At the front end of a sealed slider, this block carries the floating end of a ball screw and the carriage's end stop. Let x start at the slider's end face, y at its middle, z at its underside. The channel has its floor at z 6 and is 58 mm wide up to z 36; above, covers lie at z 47 to 50 with a 34 mm slot. The screw's axis is at z 26.5. Its 6 × 19 × 6 mm bearing stands at x 23 to 29 and must float 1 mm each way. A 25 mm urethane buffer begins at x 30, pushing with 190 N or taking a 4 J hit. Floor threads are M4 at x 7 and 24, y ±23. A strip clamp needs M4 threads at x 11.5, y ±13, z 49.9. A grease gun must pass at y ±19.4, z 38. The block at the other end fills the same channel and needs four 4 mm passages round the axis. Yearly need: 1,000.

Both end blocks fill the same channel, so one 6063 extrusion serves both. Its four 4 mm passages come along unused here. Sawn to 31 mm, the piece is milled on its underside, bored and drilled.

The section is 57.6 mm wide in the 58 mm channel. Wings reach up to z 47 and carry the covers, and a 33 mm tongue fills the slot's end up to the strip.

The 19 mm bearing seat is 8 mm deep for a 6 mm bearing, which gives the float of 1 mm each way. A recess 1 mm deep centres the buffer.

Four M4 screws sit in deep counterbores, with their heads at z 25.6 to 29.6. The 8 mm grease passages cross those counterbores at z 34 and above, so the gun clears the heads. With some 2 kN of clamping force in each screw, friction holds about 1.2 kN against the buffer's 190 N. The 4 J hit must be tested.

The model, in FreeCAD:

```python
"""Front support."""

import FreeCAD as App
import Part
from FreeCAD import Vector

FRONT = Vector(-1, 0, 0)
REAR = Vector(1, 0, 0)
DOWN = Vector(0, 0, -1)
SIDES = (-1, 1)
PITCH = {2.5: 0.45, 3: 0.5, 4: 0.7, 5: 0.8, 6: 1}
LEAD_IN = 0.4
HEIGHT = 50
LIP_Z = 36
COVER_UNDER = 47
STRIP_T = 0.1
STRIP_Z = HEIGHT - STRIP_T
CLAMP_L = 23
CLAMP_SCREW_Y = 13
FLOOR, CHANNEL, SLOT = 6, 29, 17  # floor, half channel and half slot
NIPPLE_Y = 19.4
NIPPLE_Z = 38
AXIS_Z = 26.5
KEY_WAY = 4
NUT_SCREWS = [(a * 7, AXIS_Z + b * 14) for a in SIDES for b in SIDES]
HOUSING_WING = 36
HOUSING_BORE = 14
FRONT_BEARING = (6, 19, 6)
BUFFER_SEAT_D = 25.2
SUPPORT_L, FRONT_BUFFER_X, FRONT_FLOAT = 31, 30, 1  # the front bearing floats each way in its seat
HOLD_Y = 23
HOLD_SEAT_Z = 25.6
SUPPORT_HOLDS = (7, 24)


def symmetric(half):
    """A whole outline from its right half."""
    return half + [(-y, *rest) for y, *rest in reversed(half)]


def outline(corners):
    """A face across x through corners (y, z) or (y, z, radius); rounded corners are square."""
    points = [Vector(0, c[0], c[1]) for c in corners]
    bends = []
    for i, corner in enumerate(corners):
        p = points[i]
        if len(corner) > 2:
            r = corner[2]
            u = (points[i - 1] - p).normalize() * r
            v = (points[(i + 1) % len(points)] - p).normalize() * r
            bends.append((p + u, p + (u + v) * (1 - 0.5 ** 0.5), p + v))
        else:
            bends.append((p,))
    edges = []
    for i, bend in enumerate(bends):
        edges.append(Part.LineSegment(bends[i - 1][-1], bend[0]).toShape())
        if len(bend) > 1:
            edges.append(Part.Arc(*bend).toShape())
    return Part.Face(Part.Wire(edges))


def drill(d, depth, into, points):
    return [Part.makeCylinder(d / 2, depth, Vector(*p), into) for p in points]


def bore(d, depth, into, points):
    """A bore with a lead-in."""
    lead_ins = [Part.makeCone(d / 2 + LEAD_IN, d / 2, LEAD_IN, Vector(*p), into) for p in points]
    return drill(d, depth, into, points) + lead_ins


def pilot(d, depth):
    """Diameter and depth of the tap drill."""
    pitch = PITCH[d]
    return round((d - pitch) * 20) / 20, depth + 2.5 * pitch


def tap(d, depth, into, points):
    return drill(d, depth, into, points) + drill(*pilot(d, depth), into, points)


END_BLOCK_VOIDS = [(0, AXIS_Z, HOUSING_BORE), *[(y, z, KEY_WAY) for y, z in NUT_SCREWS]]


def end_block_outline():
    """One extrusion gives the bearing housing and the front support."""
    side, tongue = CHANNEL - 0.2, SLOT - 0.5
    return symmetric([(side - 1.5, FLOOR), (side, FLOOR + 1.5), (side, LIP_Z + 0.5, 0.5), (HOUSING_WING, LIP_Z + 0.5, 1),
                      (HOUSING_WING, COVER_UNDER, 1), (tongue, COVER_UNDER), (tongue, STRIP_Z)])


def hold_down(places, d=4.5):
    points = [(x, side * HOLD_Y) for x in places for side in SIDES]
    return (drill(7.5, COVER_UNDER - HOLD_SEAT_Z, DOWN, [(x, y, COVER_UNDER) for x, y in points])
            + drill(d, HOLD_SEAT_Z - FLOOR + 0.5, DOWN, [(x, y, HOLD_SEAT_Z) for x, y in points]))


def clamp_threads(x):
    return tap(4, 7, DOWN, [(x, side * CLAMP_SCREW_Y, STRIP_Z) for side in SIDES])


SUPPORT_HOLES = [
    # buffer seat
    *drill(BUFFER_SEAT_D, SUPPORT_L - FRONT_BUFFER_X, FRONT, [(SUPPORT_L, 0, AXIS_Z)]),
    # bearing seat
    *bore(FRONT_BEARING[1], FRONT_BEARING[2] + 2 * FRONT_FLOAT, FRONT, [(FRONT_BUFFER_X, 0, AXIS_Z)]),
    # way for the grease gun
    *drill(8, SUPPORT_L + 0.5, FRONT, [(SUPPORT_L, side * NIPPLE_Y, NIPPLE_Z) for side in SIDES]),
    *hold_down(SUPPORT_HOLDS), *clamp_threads(CLAMP_L / 2)]

end = outline(end_block_outline()).extrude(REAR * SUPPORT_L)
voids = [Part.makeCylinder(d / 2, SUPPORT_L, Vector(0, y, z), REAR) for y, z, d in END_BLOCK_VOIDS]
for tool in voids + SUPPORT_HOLES:
    end = end.cut(tool)

result = end.removeSplitter()
Part.show(result)
```
